Design the nut that holds a side flange on a tape reel and that a technician undoes by hand to change the tape. The flange is 3 mm ABS with a 20.3 mm hole and sits against a 34 mm shoulder on an aluminium spindle; from that shoulder, full M16 x 1 thread runs from 4.8 to 8.2 mm. A brake drags on the flange with 0.11 N m, which the clamped joint must carry. Fixed parts leave a space 30 mm in diameter and 7 mm long outside the flange. Two go on each reel, 300 a year, in a dry laboratory.

The nut has to span a 20.3 mm hole yet stay inside a 30 mm circle, so it is 28 mm across. Inside its 0.5 mm chamfer that leaves a bearing ring over 3 mm wide on the soft ABS.

It is 5 mm thick: 2 mm short of the room's end, and still in mesh with 3.2 mm of thread, about three turns. That is enough for finger torque. At 0.3 N m the clamp force is roughly 0.3 / (0.2 x 0.016) = 94 N. The nut presses the flange on the shoulder under its own bearing ring, at a mean radius of 11.8 mm. With friction of 0.2 the shoulder holds 0.22 N m there, twice the brake's drag.

A plain ring with both rims chamfered is quick to turn from 6061 bar and fits either way round. It is anodised. The round rim needs no spanner.

The part in FreeCAD (millimetres):

```python
"""Hub nut."""

import FreeCAD as App
import Part
from FreeCAD import Vector


def turned(profile):
    """Revolves corners (diameter, z) about the z axis."""
    points = [Vector(d / 2, 0, z) for d, z in profile]
    face = Part.Face(Part.makePolygon(points + points[:1]))
    return face.revolve(Vector(0, 0, 0), Vector(0, 0, 1), 360)


REEL_THREAD = 16
HUB_NUT = (28, 5)


def make_hub_nut():
    d, t = HUB_NUT
    return turned([(REEL_THREAD, 0), (d - 1, 0), (d, 0.5), (d, t - 0.5), (d - 1, t), (REEL_THREAD, t)])


result = make_hub_nut()
Part.show(result)
```
